This piece mounts a servo motor on its machine and holds the front bearing. Datum: mounting face and shaft axis, rearward positive.

- Machine: 40 mm pilot bore, 2.5 mm deep; four M5 bolts on a 63 mm circle at 45°.
- Housing: joint face at 9 mm, bore 47 mm. Four M3 × 12 screws from the front at radius 27 mm, at 60, 120, 210 and 330°, heads below the mounting face. A 1.5 mm O-ring seals the joint.
- Bearing: 32 mm outside, from 10.5 to 20.5 mm, to be held both ways and kept from creeping.
- An optional lip seal, 12 × 28 × 7 mm, goes in from the front, over a 12 mm journal that has its full diameter from 1 mm back.
- The winding's resin begins at 28.5 mm.
- Loads: 294 N radial at the bearing, 2.69 N m about the axis.
- Room: 55 mm square. 20,000 a year.

Many features lie on both sides of a thin plate, and 20,000 a year pays for a die, so this is an A380 die casting with its fits turned.

The pilot stands 2.1 mm high. The 28 mm seal seat runs 10.1 mm deep from the pilot's end, so a 7 mm seal lies wholly over the journal. Behind it, a 22 mm lip is the bearing's front shoulder.

The bearing seat is 32.02 mm: the 0.02 mm gap takes retaining compound, which stops creep. A retaining-ring groove behind the bearing holds it the other way. The hub round it is 36.6 mm across and ends at 24.5 mm, 4 mm short of the resin.

A ring pocket separates hub and spigot, so neither becomes a thick lump in the casting. Four blind cored holes thin the plate further. The M3 heads sit in 3.2 mm counterbores, which leave 5.8 mm of grip. The outside is 55 mm square, with 2.2 mm of metal outside each bolt hole.

CAD program (build123d, mm):

```python
"""Front flange."""

from functools import cache
from math import cos, radians, sin, tan
from build123d import *

FRAME = 55
FLANGE_SCREW_R, FLANGE_SCREW_ANGLES = 27, (60, 120, 210, 330)  # M3
COVER_SCREW_R, COVER_SCREW_ANGLES = 28, (30, 150, 240, 300)
DRAFT, CORE_DRAFT = 1, 2  # degrees, outside and inside of the die castings
STOCK = 0.6  # on the castings' machined faces
LEAD_IN = 0.5
M3_CLEAR = 3.4
M3_HEAD_SEAT = 6
M3_HEAD_DEPTH = 3.2
GROOVE_W = 2
GROOVE_DEPTH = 1.15
FLANGE_T, FLANGE_CORNER = 9, 5
BOLT_CIRCLE, BOLT_HOLE = 63, 5.8
PILOT_D, PILOT_H = 40, 2.1
SEAL_SEAT_D, SEAL_SEAT_Z = 28, 8  # takes a DIN 3760 lip seal 12 x 28 x 7, all of it over the full journal
LIP_D = 22
FRONT_BEARING = (12, 32, 10, 18.4)  # 6201: bore, outside, width, inner ring
FRONT_BEARING_Z = 10.5
FRONT_SEAT_D = FRONT_BEARING[1] + 0.02  # retaining compound fills the gap: the outer ring neither creeps nor shunts
FRONT_BEARING_END = FRONT_BEARING_Z + FRONT_BEARING[2]
BORE_RING_GROOVE = (33.7, 1.3)
FRONT_HUB_D, FRONT_HUB_END = 36.6, 24.5
SPIGOT_L, SPIGOT_BORE, SPIGOT_PLAY = 6, 42.5, 0.04
SPIGOT_GROOVE = 2  # from the joint face to the O-ring's groove
POCKET_FLOOR, CORED_D, CORED_FLOOR = 6, 4.4, 2.5
FRONT_BORE = 47


def slope(angle):
    return tan(radians(angle))


def polar(r, angle):
    return r * cos(radians(angle)), r * sin(radians(angle))


FRONT_PORTS = [polar(FLANGE_SCREW_R, angle) for angle in FLANGE_SCREW_ANGLES]
COVER_PORTS = [polar(COVER_SCREW_R, angle) for angle in COVER_SCREW_ANGLES]


def section(*points):
    """Half section of a round piece, from (diameter, z) corners."""
    with BuildSketch(Plane.XZ) as half:
        Polygon(*[(d / 2, z) for d, z in points], align=None)
    return half.sketch


def band(inside, outside, z0, z1):
    """Half section of a plain ring."""
    return section((inside, z0), (outside, z0), (outside, z1), (inside, z1))


def spigot(d, root, tip, groove, width=GROOVE_W, depth=GROOVE_DEPTH):
    """Outside corners of a spigot from its root to its tip, with an O-ring groove and a lead-in."""
    way, d = (1 if tip > root else -1), d - SPIGOT_PLAY
    near, far, floor = root + way * groove, root + way * (groove + width), d + SPIGOT_PLAY - 2 * depth
    return [(d, root), (d, near), (floor, near), (floor, far), (d, far), (d, tip - way * LEAD_IN), (d - 2 * LEAD_IN, tip)]


@cache
def front_flange_casting():
    tip = FLANGE_T + SPIGOT_L + STOCK
    with BuildPart() as casting:
        with BuildSketch(Plane.XY.offset(-STOCK)):
            RectangleRounded(FRAME, FRAME, FLANGE_CORNER)
        extrude(amount=FLANGE_T + 2 * STOCK, taper=DRAFT)
        with BuildSketch(Plane.XY.offset(-STOCK)):
            Circle(PILOT_D / 2 + STOCK)
        extrude(amount=-PILOT_H, taper=CORE_DRAFT)
        with BuildSketch(Plane.XY.offset(FLANGE_T + STOCK)):
            Circle(FRONT_BORE / 2 + STOCK)
        extrude(amount=SPIGOT_L, taper=CORE_DRAFT)
        # Ring pocket between spigot and hub
        with BuildSketch(Plane.XY.offset(tip)):
            Circle(SPIGOT_BORE / 2)
        extrude(amount=POCKET_FLOOR - tip, taper=CORE_DRAFT, mode=Mode.SUBTRACT)
        hub_root = FRONT_HUB_D + 2 * (FRONT_HUB_END + STOCK - POCKET_FLOOR) * slope(CORE_DRAFT)
        revolve(section((0, POCKET_FLOOR), (hub_root, POCKET_FLOOR), (FRONT_HUB_D, FRONT_HUB_END + STOCK), (0, FRONT_HUB_END + STOCK)), Axis.Z)
        fillet([e for e in casting.edges().filter_by(GeomType.CIRCLE) if abs(e.center().Z - POCKET_FLOOR) < 0.01], 0.8)
        # Cored holes that thin the plate under the housing's lobes, and leads for the screw holes
        for places, d, floor in ((COVER_PORTS, CORED_D, CORED_FLOOR), (FRONT_PORTS, M3_CLEAR - STOCK, M3_HEAD_DEPTH)):
            with BuildSketch(Plane.XY.offset(FLANGE_T + STOCK)):
                with Locations(*places):
                    Circle(d / 2)
            extrude(amount=floor - FLANGE_T - STOCK, taper=CORE_DRAFT, mode=Mode.SUBTRACT)
        # Cored seal seat, lip and bearing seat
        seal, lip, seat = (d - STOCK for d in (SEAL_SEAT_D, LIP_D, FRONT_BEARING[1]))
        revolve(section((0, -PILOT_H - STOCK), (seal, -PILOT_H - STOCK), (seal - 0.8, SEAL_SEAT_Z - STOCK), (lip, SEAL_SEAT_Z - STOCK), (lip - 0.4, FRONT_BEARING_Z + STOCK),
                        (seat - 1, FRONT_BEARING_Z + STOCK), (seat, FRONT_HUB_END + STOCK), (0, FRONT_HUB_END + STOCK)), Axis.Z, mode=Mode.SUBTRACT)
        with BuildSketch(Plane.XY.offset(-STOCK)):
            with PolarLocations(BOLT_CIRCLE / 2, 4, 45):
                Circle((BOLT_HOLE - STOCK) / 2)
        extrude(amount=FLANGE_T + 2 * STOCK, taper=CORE_DRAFT, mode=Mode.SUBTRACT)
    return casting.part


FLANGE_FRONT = [(2 * FRAME, 0), (PILOT_D, 0), (PILOT_D, LEAD_IN - PILOT_H), (PILOT_D - 2 * LEAD_IN, -PILOT_H), (SEAL_SEAT_D + 2 * LEAD_IN, -PILOT_H),
                (SEAL_SEAT_D, LEAD_IN - PILOT_H), (SEAL_SEAT_D, SEAL_SEAT_Z), (LIP_D, SEAL_SEAT_Z)]
FLANGE_SEAT = [(LIP_D, FRONT_BEARING_Z), (FRONT_SEAT_D, FRONT_BEARING_Z), (FRONT_SEAT_D, FRONT_HUB_END - LEAD_IN), (FRONT_SEAT_D + 2 * LEAD_IN, FRONT_HUB_END)]
FLANGE_SPIGOT = spigot(FRONT_BORE, FLANGE_T, FLANGE_T + SPIGOT_L, SPIGOT_GROOVE)

between = (FRONT_HUB_D + SPIGOT_BORE) / 2
with BuildPart() as flange:
    add(front_flange_casting())
    # Turned faces
    revolve(section(*FLANGE_FRONT, *FLANGE_SEAT, (between, FRONT_HUB_END), (between, FLANGE_T + SPIGOT_L),
                    *FLANGE_SPIGOT[::-1], (2 * FRAME, FLANGE_T)), Axis.Z, mode=Mode.INTERSECT)
    revolve(band(0, BORE_RING_GROOVE[0], FRONT_BEARING_END, FRONT_BEARING_END + BORE_RING_GROOVE[1]), Axis.Z, mode=Mode.SUBTRACT)
    with Locations(Plane.XY.rotated((0, 180, 0))):
        with PolarLocations(BOLT_CIRCLE / 2, 4, 45):
            Hole(BOLT_HOLE / 2)
        with Locations(*FRONT_PORTS):
            CounterBoreHole(M3_CLEAR / 2, M3_HEAD_SEAT / 2, M3_HEAD_DEPTH)

result = flange.part
```
